A filter selector knob on a gel imager must click into three settings 45° apart, at 50 to 120 N mm. This part turns with the knob and gives a sprung ball its resting places. The knob has a spigot 19.94 mm in diameter and 7 mm long. Below it lies a 1.21 mm steel roof with a 27 mm hole, and directly under the roof an aluminium plate that can take the knob's downward thrust. The ball is acetal, 3.175 mm in diameter. It moves radially, 3.5 mm above the roof, and presses with 3.9 N at rest. The housing that guides it has its face 22.3 mm from the knob's axis. The part stays in sight and is wiped with water and ethanol; 300 are needed a year.

Gloved hands and ethanol reach this part, and a ball runs on its rim, so it is turned from 304 stainless and left bare.

The rim is 44 mm in diameter, which leaves 0.3 mm to the ball's housing. Three dimples are drilled in a jig, 45° apart, with an ordinary 118° point to 0.85 mm depth. The ball sinks in about 0.6 mm and rests on flanks that rise at 31°. Turning out of a dimple takes 3.9 N x tan 31° x 22 mm = 52 N mm, and friction adds to that, so the click falls in the wanted range.

A 26 mm boss passes through the roof's hole with 0.5 mm all round and stands on the plate below. It is 1.71 mm long, so the 7 mm high rim runs 0.5 mm clear of the roof.

The 20 mm bore leaves a 0.03 mm bond line round the spigot for retaining compound. The ring can therefore be turned to the right angle before it sets.

The part in FreeCAD (millimetres):

```python
"""Detent ring on the knob's axis; z = 0 is its top face, 7.5 mm above the roof."""

import FreeCAD as App
import Part
from FreeCAD import Vector
from math import radians, tan

T = 1.21
ROOF = 446
CLICK = 45
RING_D = 44
RING_HIGH = 7
RING_BORE = 20
RING_BOSS = 26
RING_LIFT = 0.5
DIMPLE = 0.85
BLOCK = (16, 24, 7)
KNOB_Z = ROOF + RING_LIFT + RING_HIGH
BALL_Z = ROOF + BLOCK[2] / 2
UP = Vector(0, 0, 1)
REARWARD = Vector(-1, 0, 0)


def at(x, y, z, way=UP):
    """A place whose z axis points along way: for a dimple, out of the rim."""
    return App.Placement(Vector(x, y, z), App.Rotation(UP, way))


def dimples(places):
    """Pits left by a drill's point."""
    pit = Part.makeCone(0, DIMPLE * tan(radians(59)), DIMPLE, Vector(0, 0, -DIMPLE))
    return [pit.transformed(place.toMatrix()) for place in places]


NOTCHES = [
    App.Placement(Vector(0, 0, 0), App.Rotation(UP, k * CLICK))
    * at(-RING_D / 2, 0, BALL_Z - KNOB_Z, REARWARD)
    for k in (-1, 0, 1)
]

r, boss, low = RING_D / 2, RING_BOSS / 2, -RING_HIGH - RING_LIFT - T
ring = Part.makeCylinder(r, RING_HIGH, Vector(0, 0, -RING_HIGH))
ring = ring.fuse(Part.makeCylinder(boss, -RING_HIGH - low, Vector(0, 0, low)))
ring = ring.cut(Part.makeCylinder(RING_BORE / 2, 2 - low, Vector(0, 0, low - 1)))
ring = ring.removeSplitter()
for pit in dimples(NOTCHES):
    ring = ring.cut(pit)

result = ring
Part.show(result)
```
